A lamp head tilts between two pivots. The other one locates it sideways and brakes it. This one only carries weight and lets the wiring through. Distances are outward from the face of the head's boss.

- Boss: M10 × 1 thread, 14 mm deep, open behind.
- Yoke: a plain bush, 12 mm bore and 6 mm long, from 1 to 7 mm. Beyond it is a round well, 31 mm across, from which the part is fitted.
- The yoke is welded, so the bush must be free to float 1 mm each way.
- Tilt is 160°. Two 2 mm leads pass from the well into the head and must not chafe.
- Load: up to 155 N across the axis.
- It may not corrode or come loose.
- 400 a year.

A hollow screw with a plain journal does the job. It is turned from stainless 303, which machines well and needs no coating on the running surface.

The journal is 11.95 mm across and 8 mm long. The 6 mm bush therefore has 1 mm free at each end, between the boss and the head of the screw. The shoulder pulls up tight on the boss and thread lock secures it, so the journal turns with the lamp.

The 6 mm bore takes both leads. Its outer end is opened to 7 mm for a soft bush, which keeps the leads off the metal edge. The weakest section is the thread relief, 8.6 mm outside and 6 mm inside: 155 N at 7 mm, with the bush at its outer limit, gives about 23 MPa.

The head is a 16 mm hexagon, 4 mm high. In a 31 mm well that leaves room for a socket spanner.

The part in FreeCAD (millimetres):

```python
"""Trunnion."""

import math

import FreeCAD as App
import Part
from FreeCAD import Vector

PLAY = 0.05
LEAD_HOLE = 7
FRICTION_T = 1
EYE_FLOOR = 6
TILT_D = 12
TILT_THREAD = 10
TILT_PIN_IN = 12
TILT_PIN_OUT = 24
TRUNNION_BORE, TRUNNION_HEAD, TRUNNION_HEX = 6, 4, 16  # bore, height of the head, width across its flats
RELIEF = 2
TILT_JOURNAL = EYE_FLOOR + 2 * FRICTION_T  # the length of the yoke's bush, and 1 of float at each end

EDGE = 0.5  # chamfer of the outside corners
THREAD_EDGE = 0.7  # chamfer at the start of the thread
RELIEF_DEPTH = 0.7

top, corners = TILT_JOURNAL + TRUNNION_HEAD, TRUNNION_HEX + 2
bore_r, thread_r, lead_r = TRUNNION_BORE / 2, TILT_THREAD / 2, LEAD_HOLE / 2
journal_r, head_r = (TILT_D - PLAY) / 2, corners / 2

# The half section of the turned piece, as (radius, z)
section = [
    (bore_r, EDGE - TILT_PIN_IN),
    (bore_r + EDGE, -TILT_PIN_IN),
    # the thread that screws into a boss, and the groove at its end
    (thread_r - THREAD_EDGE, -TILT_PIN_IN),
    (thread_r, THREAD_EDGE - TILT_PIN_IN),
    (thread_r, -RELIEF),
    (thread_r - RELIEF_DEPTH, -RELIEF),
    (thread_r - RELIEF_DEPTH, 0),
    # the shoulder that seats on the boss, and the journal
    (journal_r, 0),
    (journal_r, TILT_JOURNAL),
    # the head
    (head_r, TILT_JOURNAL),
    (head_r, top - EDGE),
    (head_r - EDGE, top),
    # the hole for the leads, down to the bore
    (lead_r, top),
    (lead_r, top - 7),
    (bore_r, top - 7),
]

hex_r = TRUNNION_HEX / 2 / math.cos(math.pi / 6)
hex_points = [
    Vector(hex_r * math.cos(i * math.pi / 3), hex_r * math.sin(i * math.pi / 3), -TILT_PIN_OUT)
    for i in range(6)
]
hexagon = Part.Face(Part.makePolygon(hex_points + hex_points[:1])).extrude(Vector(0, 0, 2 * TILT_PIN_OUT))

# The section lies towards a flat, where the hexagon cuts the seam off the head
points = [Vector(0, r, z) for r, z in section]
turned = Part.Face(Part.makePolygon(points + points[:1])).revolve(Vector(0, 0, 0), Vector(0, 0, 1), 360)
pin = turned.common(hexagon)

result = pin
Part.show(result)
```
